Two screws hold a resin pilot housing against the end of a die-cast aluminium valve body.
- The housing is 26.5 mm thick. Its screw holes narrow to 2.16 mm halfway.
- The body has M2 × 0.4 threads, 6.5 mm deep, in holes drilled 10 mm deep.
- Air at the 1.0 MPa test pushes the housing off over an 8 mm and a 10 mm bore: 129 N in all, partly to one side of the screws. Each screw should therefore clamp with about 200 N.
- The head bears on the housing's flat back. It may be 4.0 mm across at most, or it overhangs an edge.
- It is driven from behind, with valves packed closely on both sides.
- The place is sometimes wet.
- Yearly quantity: 280,000.

Through 26.5 mm of housing and into the thread, the screw needs 32 mm under its head, longer than standard M2 screws. So it is made for the job, headed from C10C wire with a rolled thread and zinc plated.

At 32 mm, 5.5 mm of thread engages, inside the 6.5 mm that is tapped, and the tip stays clear of the hole's end. The thread is 8 mm long. The rest of the shank is 1.74 mm, the diameter from which an M2 thread is rolled, so the wire needs no second size and passes the 2.16 mm hole easily.

The head is 3.8 mm wide and 1.6 high, inside the 4.0 mm limit. A 1.5 mm hexagon socket, 1 mm deep, is driven from straight behind. A torque of 0.08 N m gives 0.08 / (0.2 × 0.002) = 200 N, or about 112 MPa in the 1.79 mm² thread core.

The part in CadQuery (millimetres):

```python
"""Pilot screw. Longer than standard M2 screws; its shank has the size that the thread is rolled from."""

import math

import cadquery as cq

SCREW_D = 2
SCREW_L = 32
SCREW_THREAD = 8
SCREW_SHANK = 1.74
SCREW_HEAD, SCREW_HEAD_H, SCREW_KEY, SCREW_KEY_H = 3.8, 1.6, 1.5, 1


screw = (
    cq.Workplane("XY")
    .circle(SCREW_HEAD / 2)
    .extrude(SCREW_HEAD_H)
    .faces("<Z")
    .workplane()
    .circle(SCREW_SHANK / 2)
    .extrude(SCREW_L)
    .faces("<Z")
    .workplane()
    .circle(SCREW_D / 2)
    .extrude(-SCREW_THREAD)
    .faces(">Z")
    .workplane()
    .transformed(rotate=(0, 0, 30))
    .polygon(6, SCREW_KEY / math.cos(math.radians(30)))
    .cutBlind(-SCREW_KEY_H)
)

result = screw
```
